The cover closes a switch box that may hold 230 V and must reach IP65; 3,000 are needed a year. From the shaft's axis at the joint, the earthed metal base has a rounded outline of 84 x 110 mm centred 6 mm to the front, a seal 2.75 mm inside its edge, and M5 threads at ±36 mm across, 42 mm behind and 54 mm in front, while the switch screws reach 10.5 mm up. The shaft is 10 mm thick with an O-ring at 13.5 mm up; on top, at 17.5 mm, sits a clear dome with a 67 mm flange, a 61 x 1.5 mm O-ring and M3 screws at ±27 mm both ways, over a mask with notches 27.8 mm to the left and right, 4 mm wide and 1.8 mm high, which must not turn.

A metal cover over 230 V has to be earthed. Its joint face is milled after casting and left bare, so it touches the base's bare face and needs no wire. Die-cast A380 gives the curved shape, the hub and the bosses in one piece.

From a rim 5.5 mm high the roof slopes up to a 68 mm circle under the dome. It is about 3 mm thick, and its underside at 14.5 mm clears the switch screws.

The hub hangs down to 9.5 mm, so the shaft's O-ring runs in 8 mm of bore, with a chamfer at the lower mouth where the ring enters. The dome's groove is 1.1 mm deep and squeezes the ring by 25%. The M3 threads end blind in bosses, so no water passes them. Two small keys, 3.7 mm wide and 1.5 mm high, hold the mask.

CAD program (FreeCAD, mm):

```python
"""Box cover. Its joint face and the base's are milled and kept bare, which earths it."""

import FreeCAD as App
import Part
from FreeCAD import Vector
from math import atan2, copysign, degrees, radians, sqrt, tan

PITCH = {3: 0.5, 4: 0.7, 5: 0.8, 6: 1, 8: 1.25}
TAP_DRILL = {3: 2.5, 4: 3.3, 5: 4.2, 6: 5, 8: 6.8}
CLEAR = {3: 3.6, 5: 5.5, 6: 6.6, 8: 9}
DRAFT = 1.5
CORE_DRAFT = 3
PLAY = 0.1
LEAD_IN = 0.5
BOX_Y, BOX_HALF, BOX_BULGE, BOX_CORNER, WALL, RIM_W, RIM_H = -6, (42, 55), (300, 200), 26, 3, 5.5, 5.5
LUG_R = 6.5
COVER_H = 17.5
ROOF_R = 34
LUGS = [(x, BOX_Y + y) for x in (-36, 36) for y in (-48, 48)]
EAR_R = 5.5
EARS = [(x, y) for x in (-27, 27) for y in (-27, 27)]
SHADE_R = 29.8
DOME_RING = 61
KEY_W = 4
KEY_H = 1.8
EAR_DEPTH = 6
COVER_HUB = 9.5
SHAFT_D = 10
UP, DOWN = Vector(0, 0, 1), Vector(0, 0, -1)


def leg(hypotenuse, side):
    return sqrt(hypotenuse ** 2 - side ** 2)


def contour(points):
    """A wire through points; a third number is the radius of the arc that ends there, clockwise if positive."""
    edges = []
    for a, b in zip(points, points[1:] + points[:1]):
        start, end = Vector(a[0], a[1], 0), Vector(b[0], b[1], 0)
        if len(b) > 2:
            chord = end - start
            sagitta = abs(b[2]) - leg(b[2], chord.Length / 2)
            left = Vector(-chord.y, chord.x, 0).normalize()
            middle = (start + end) * 0.5 + left * copysign(sagitta, b[2])
            edges.append(Part.Arc(start, middle, end).toShape())
        else:
            edges.append(Part.LineSegment(start, end).toShape())
    return Part.Wire(edges)


def spun(profile):
    """Revolves a contour of (radius, height) points."""
    face = Part.Face(contour(profile)).rotated(Vector(0, 0, 0), Vector(1, 0, 0), 90)
    return face.revolve(Vector(0, 0, 0), UP, 360)


def face_gland(bore, cord):
    """An O-ring groove in a face: inner diameter, outer diameter and depth."""
    return bore, bore + 2.7 * cord, 0.75 * cord


def tapped(places, d, depth):
    """Blind threads, drilled three pitches deeper."""
    holes = []
    for place in places:
        holes.append(Part.makeCylinder(d / 2, depth, place, DOWN))
        holes.append(Part.makeCylinder(TAP_DRILL[d] / 2, depth + 3 * PITCH[d], place, DOWN))
    return holes


def boss(x, y, root, tip, r, blend=0.0):
    """A drafted boss with radius r at its tip, blended into the wall at its root."""
    way, foot = 1 if tip > root else -1, r + abs(tip - root) * tan(radians(2))
    skirt = [(foot + blend, root), (foot, root + way * blend, 1.1 * way * blend)] if blend else [(foot, root)]
    return spun([(0, root), *skirt, (r, tip), (0, tip)]).translated(Vector(x, y, 0))


def lead_in(place, d):
    """Chamfers the mouth of a bore that a seal passes."""
    return Part.makeCone(d / 2 + LEAD_IN, d / 2 - LEAD_IN, 2 * LEAD_IN, place, UP)


def barrel(inset, corner=BOX_CORNER):
    """The box in plan: four bulging sides and four round corners."""
    (w, l), (a, b) = BOX_HALF, BOX_BULGE
    side, end = Vector(w - a, 0, 0), Vector(0, l - b, 0)
    way, span = (end - side).normalize(), (end - side).Length
    along = ((a - corner) ** 2 - (b - corner) ** 2 + span ** 2) / (2 * span)
    centre = side + way * along + Vector(-way.y, way.x, 0) * leg(a - corner, along)
    p, q = [centre + (centre - c).normalize() * (corner - inset) for c in (side, end)]
    half = [(p.x, p.y, a), (q.x, q.y, corner), (-q.x, q.y, b), (-p.x, p.y, corner)]
    return [(s * x, BOX_Y + s * y, inset - r) for s in (1, -1) for x, y, r in half]


def loft(sections):
    """A ruled solid through (height, wire) sections."""
    return Part.makeLoft([wire.translated(Vector(0, 0, z)) for z, wire in sections], True, True)


def roof(inset, corner, eaves, r, top):
    """The cover's skin, or its room: a low wall, and a roof that rises from it to a circle."""
    plan = barrel(inset + eaves * tan(radians(CORE_DRAFT)), corner)
    x, y, _ = plan[-1]
    # the circle starts in the direction of the plan's last point
    circle = Part.Wire(Part.makeCircle(r).rotated(Vector(0, 0, 0), UP, degrees(atan2(y, x))))
    return loft([(0, contour(barrel(inset, corner))), (eaves, contour(plan)), (top, circle)])


def cover_casting():
    p = loft([(0, contour(barrel(0, 8))), (RIM_H, contour(barrel(RIM_H * tan(radians(DRAFT)), 8)))])
    p = p.fuse(roof(1, BOX_CORNER + 2, RIM_H, ROOF_R, COVER_H)).removeSplitter()
    bosses = [boss(x, y, 0, RIM_H + 0.5, LUG_R - 0.2) for x, y in LUGS]
    bosses += [boss(x, y, RIM_H - 1, COVER_H, EAR_R - 0.3) for x, y in EARS]
    for b in bosses:
        p = p.fuse(b).removeSplitter()
    p = p.cut(roof(RIM_W, BOX_CORNER, RIM_H - 1, ROOF_R - 1, COVER_H - WALL))

    bosses = [boss(x, y, COVER_H - 1, COVER_H - 9, 3) for x, y in EARS]
    bosses.append(boss(0, 0, COVER_H - WALL, COVER_HUB, 8, 1))
    for b in bosses:
        p = p.fuse(b).removeSplitter()
    p = p.cut(lead_in(Vector(0, 0, COVER_HUB), SHAFT_D + PLAY))

    width = KEY_W - 0.3
    for x in (-(SHADE_R - 2), SHADE_R - 2):
        p = p.fuse(Part.makeBox(2, width, KEY_H - 0.3, Vector(x - 1, -width / 2, COVER_H)))  # keys for the shade
    bore, d, depth = face_gland(DOME_RING, 1.5)
    floor = Vector(0, 0, COVER_H - depth)
    groove = Part.makeCylinder(d / 2, depth, floor).cut(Part.makeCylinder(bore / 2, depth, floor))
    return p.cut(groove).removeSplitter()


holes = [Part.makeCylinder((SHAFT_D + PLAY) / 2, COVER_H + 10, Vector(0, 0, -5))]
holes += [Part.makeCylinder(CLEAR[5] / 2, COVER_H + 10, Vector(x, y, -5)) for x, y in LUGS]
holes += tapped([Vector(x, y, COVER_H) for x, y in EARS], 3, EAR_DEPTH)

result = cover_casting()
for hole in holes:
    result = result.cut(hole)
result = result.removeSplitter()
Part.show(result)
```
